A spool valve in a tractor's brake manifold is loaded by a strong spring. This part closes the spring's chamber and carries its outer end.
- Datum: the flat seating face on the body.
- Hole: M30x1.5, with full thread from about 3 to 18 mm deep and an O-ring housing at its mouth. The chamber's floor is 22.5 mm deep.
- The spring and its fittings need 52.5 mm from that floor to this part's inner floor. The spring is 20 mm outside; its end fitting is 21 mm.
- The spring must be compressed 10.5 mm on assembly. The fitter must not have to push against it to start the thread.
- Load: 263 N at rest, 375 N at full travel; the chamber is drained.
- A 30 mm round fitting sits 35.5 mm from the axis and stands 7 mm out from the seating face.
- Outdoors, oil to 100 °C.
- 3,000 a year.

Only 375 N and drained oil act on the cap, so free-cutting steel is ample. It is turned from bar, flats are milled, and it is phosphated and oiled against weather.

The inner floor lies 30 mm outside the seating face, which with the 22.5 mm chamber gives the 52.5 mm needed. A 22 mm bore clears the 21 mm fitting by 0.5 mm all round.

The stud is 16 mm long for the sake of assembly. Its tip reaches the thread with about 12 mm still to go, and the spring first touches at 10.5 mm. The thread then does the compressing.

A 3 mm neck behind the thread holds the O-ring and gives the threading tool its run-out. The wall there is 2.85 mm.

The round body is 40 mm across and clears the neighbouring fitting by about 0.5 mm. The spanner hexagon, 30 mm across flats, stands on the outer 11 mm, beyond that fitting. The end is 6.5 mm thick.

The model, in FreeCAD:

```python
"""Spring cap."""

import math

import FreeCAD as App
import Part
from FreeCAD import Vector

STUD = 11
NECK = 3
NECK_UNDER = 2.3
CAP_D, CAP_BODY, CAP_LENGTH, CAP_AF, CAP_CORNERS = 40, 25.5, 36.5, 30, 33.5
CAP_THREAD, CAP_STUD, CAP_BORE, CAP_FLOOR = 30, 16, 22, 30  # the thread catches before the spring does


def section(*points):
    """Half the section of a round piece, from (diameter, z) points."""
    corners = [Vector(0, d / 2, z) for d, z in points]
    return Part.Face(Part.makePolygon(corners + corners[:1]))


def stud(d, length=STUD):
    """A threaded stud under z = 0, from its tip to its O-ring neck."""
    return [(d - 2, -length), (d, 1 - length), (d, -NECK), (d - NECK_UNDER, -NECK), (d - NECK_UNDER, 0)]


def round_hexagon(af, z, height):
    radius = af / 2 / math.cos(math.radians(30))
    corners = [Vector(radius * math.cos(math.radians(a)), radius * math.sin(math.radians(a)), z)
               for a in range(0, 360, 60)]
    hexagon = Part.Face(Part.makePolygon(corners + corners[:1])).extrude(Vector(0, 0, height))
    return Part.makeCylinder(af, height, Vector(0, 0, z)).cut(hexagon)


cap = section((0, CAP_FLOOR), (CAP_BORE, CAP_FLOOR), (CAP_BORE, -CAP_STUD), *stud(CAP_THREAD, CAP_STUD), (CAP_D, 0),
              (CAP_D, CAP_BODY - 1.5), (CAP_D - 3, CAP_BODY), (CAP_CORNERS, CAP_BODY),
              (CAP_CORNERS, CAP_LENGTH - 1.2), (CAP_AF - 0.5, CAP_LENGTH), (0, CAP_LENGTH))
cap = cap.revolve(Vector(0, 0, 0), Vector(0, 0, 1), 360)
cap = cap.cut(round_hexagon(CAP_AF, CAP_BODY, CAP_LENGTH))

result = cap.removeSplitter()
Part.show(result)
```
